Cover the rear half of the gap between a robot's right shoulder and its arm, so that no visitor's finger gets in. Datum: shoulder centre, x outward, y forward, z up, mm.

Inboard is a disc 88 across, x -46 to -40, which the cover turns with; the fixed shoulder before it is 98 across. A bar on the disc reaches out to x -23.8 and up to z 38.2, and ends at y -20, with a pilot for one 2.9 mm screw at x -27, z 35. The arm's head is a rounded barrel of 38.5 radius about y, reaching to y -42, with the arm below it. It swings outward from 0 to 110°. A round boss about y stands on its rear, 44 across as far as y -44 and slimmer on to y -57.5.

A front cover meets this one over the top. The seam follows y 0 out to x -38, then steps every 4 mm between y -18 and y -5, starting at -18, until x -14, and goes on at -18.

It takes knocks only. 20 a year, indoors.

The cover has to follow a curved shoulder outside and the arm's whole swing inside. I hollow it with the barrel enlarged to 39.7 mm radius and 43.2 mm reach, which leaves 1.2 mm round the barrel, and also with the arm's upper part at both ends of the swing. What remains is a hood over the top and back, with a narrow band down round the disc. Its slanting edge at the back, from x -26, z 2 to x -13, z 23, passes the boss at 1.2 mm. An edge 1 mm nearer would leave only 0.2 mm, which the play in the seat can use up, so it could rub.

Under the arm the cover doesn't keep fingers out, because the arm itself needs that room when it hangs. With the arm out at 70° or more, the gap to the disc is 26 mm wide at z -36, and it shuts to about 2 mm as the arm comes down. The drive's 17 N m is 470 N there, enough to crush a finger. No rigid cover can close this gap, so the brief's need is missed here. Visitors must be kept behind a barrier at least 1 m high and 1.5 m from the shoulder. That lies outside this part: the lead engineer must decide on it, and the robot can't be shown to visitors without it.

Outside it starts 98 mm across, flush with the fixed shoulder, and tapers toward the arm. Inside, a seat 0.2 mm larger in radius than the disc locates it.

One screw is enough for a part that carries nothing. Its head lies in a counterbore, on 5 mm of wall against the bar. Three fingers, 3.5 mm wide, reach between those of the front cover with a 0.5 mm seam, which keeps the two edges in line sideways. They don't lap over each other, so one edge can be pushed in alone, but only until it rests on the bar, about 0.5 mm below.

Sintered nylon is tough when knocked, and prints the double curves and undercuts without supports or a mould.

The model, in CadQuery:

```python
"""Rear cap right."""

import math
import cadquery as cq

RIGHT = 1
PLAY = 0.2  # between mating prints
SHOULDER_X = 198
SHOULDER_ROLL = (0, 110)
CAP_SKIN = ((-46, -49, 49, -49, 49, 2), (-32, -48, 48, -48, 48, 2.2), (-16, -47, 47, -45, 45, 2.7), (0, -46, 46, -43, 43, 3.2))
SEAM = 151
YOKE_FACE = SEAM + 1 - SHOULDER_X
YOKE_THICK = 6
YOKE_R = 44
# TAPPING 2.9x13: the seat of its head, the length it clamps, its head and its clearance hole
SCREW_AT, SCREW_GRIP = (-27, -25, 35), 5
SCREW_HEAD, SCREW_CLEARANCE = 5.5, 3.3
# The slanting edge passes the boss on the arm's head, of 22 radius, at 1.2
CAP_SIDE = ((-50, -55), (-40.3, -55), (-40.3, -22), (-26, 2), (-13, 23), (-13, 31), (-4, 31), (-4, 55), (-50, 55))
CAP_FINGER, CAP_FINGERS, CAP_SEAM_GAP = 4, 7, 0.5


def block(x0, x1, y0, y1, z0, z1):
    return cq.Workplane("XY").box(x1 - x0, y1 - y0, z1 - z0, centered=False).translate((x0, y0, z0))


def rod_x(d, a, b):
    return cq.Workplane("YZ", origin=(a, 0, 0)).circle(d / 2).extrude(b - a)


def section(x, y0, y1, z0, z1, n):
    """The outline across X at x: y0 to y1 wide, z0 to z1 high; n is 2 for an ellipse, 4 for nearly square."""
    y, half, mid, edges = (y0 + y1) / 2, (y1 - y0) / 2, (z0 + z1) / 2, []
    for high in (z1 - mid, z0 - mid):
        turns = [k * math.pi / 400 for k in range(401)]
        rise = [abs(math.sin(t)) ** (2 / n) if 0 < k < 400 else 0 for k, t in enumerate(turns)]
        fine = [(x, y + half * math.copysign(abs(math.cos(t)) ** (2 / n), math.cos(t)), mid + high * r) for t, r in zip(turns, rise)]
        run = [0]
        for a, b in zip(fine, fine[1:]):
            run.append(run[-1] + math.dist(a, b))
        points = [cq.Vector(*fine[0])]
        for k in range(1, 12):
            s = run[-1] * k / 12
            i = sum(r <= s for r in run) - 1
            a, b = cq.Vector(*fine[i]), cq.Vector(*fine[i + 1])
            points.append(a + (b - a) * ((s - run[i]) / (run[i + 1] - run[i])))
        points.append(cq.Vector(*fine[-1]))
        ways = [cq.Vector(0, 0, math.copysign(run[-1] / 12, way * high)) for way in (1, -1)]
        edges.append(cq.Edge.makeSpline(points, tangents=ways, parameters=list(range(13)), scale=False))
    return cq.Wire.assembleEdges(edges)


def even(rows):
    """Rows at even steps, on curves that pass through the given ones and never overshoot them."""
    steps = [math.hypot(b[0] - a[0], max(abs(v - u) for u, v in zip(a[1:5], b[1:5]))) for a, b in zip(rows, rows[1:])]
    rates = [[(v - u) / h for u, v in zip(a, b)] for a, b, h in zip(rows, rows[1:], steps)]
    slopes = [rates[0], *([2 * p * q / (p + q) if p * q > 0 else 0 for p, q in zip(a, b)] for a, b in zip(rates, rates[1:])), rates[-1]]
    out, count = [], min(max(round(sum(steps) / 10), 14), 28)
    for i in range(count):
        s, k = i * sum(steps) / (count - 1), 0
        while k < len(steps) - 1 and s > steps[k]:
            s, k = s - steps[k], k + 1
        t, h = s / steps[k], steps[k]
        out.append([(1 + 2 * t) * (1 - t) ** 2 * a + t * (1 - t) ** 2 * h * p + t * t * (3 - 2 * t) * b + t * t * (t - 1) * h * q
                    for a, b, p, q in zip(rows[k], rows[k + 1], slopes[k], slopes[k + 1])])
    return out


def shoulder_cap():
    """The cap, hollowed for the swing of the arm's head."""
    r, half, (x, y, z), bar = 39.7, 43.2, SCREW_AT, -SCREW_AT[1] - SCREW_GRIP
    skin = cq.Solid.makeLoft([section(*row) for row in even(CAP_SKIN)])
    side = cq.Workplane("XZ").polyline(CAP_SIDE).close().extrude(60, both=True)
    barrel = cq.Workplane("XZ").circle(r).extrude(half, both=True).edges("%CIRCLE").fillet(25)
    neck = cq.Workplane("XY").rect(2 * r, 2 * half).extrude(-70).edges("|Z").fillet(25)
    seat = cq.Workplane("XZ", origin=(x, y, z))
    return (
        cq.Workplane(obj=skin)
        .intersect(side)
        .cut(barrel)
        .cut(neck)
        .cut(neck.rotate((0, 0, 0), (0, 1, 0), -SHOULDER_ROLL[1] - 1))
        # seat on the disc, and room for its bar
        .cut(rod_x(2 * (YOKE_R + PLAY), -50, YOKE_FACE + YOKE_THICK + PLAY))
        .cut(block(-50, x + 3.6, -bar, bar, -20, z + 3.6))
        .cut(seat.circle(SCREW_HEAD / 2 + 0.3).extrude(30))
        .cut(seat.circle(SCREW_CLEARANCE / 2).extrude(-SCREW_GRIP - 0.4))
        # where the wall would run out to an edge
        .cut(block(-42, -36, -27, 27, -37, 12))
        .cut(rod_x(2 * (YOKE_R + PLAY), -42, -36).intersect(block(-42, -36, -50, 50, -22, -19.5)))
    )


def cap_room():
    """What the rear cap takes; its fingers interlock with the front cap's on top of the shoulder."""
    gap = CAP_SEAM_GAP / 2
    fingers = []
    for k in range(CAP_FINGERS):
        x, y, inset = -38 + CAP_FINGER * k, -5 if k % 2 else -18, gap if k % 2 else -gap
        fingers += [(x + inset, y - gap), (x + CAP_FINGER - inset, y - gap)]
    seam = [(-50, -gap), (-38 - gap, -gap), *fingers[:-1], (0, -18 - gap)]
    return cq.Workplane("XY").polyline([*seam, (0, -60), (-50, -60)]).close().extrude(60, both=True)


def make_rear_cap(side):
    cap = shoulder_cap().intersect(cap_room())
    return cap if side == RIGHT else cap.mirror("YZ")


result = make_rear_cap(RIGHT)
```
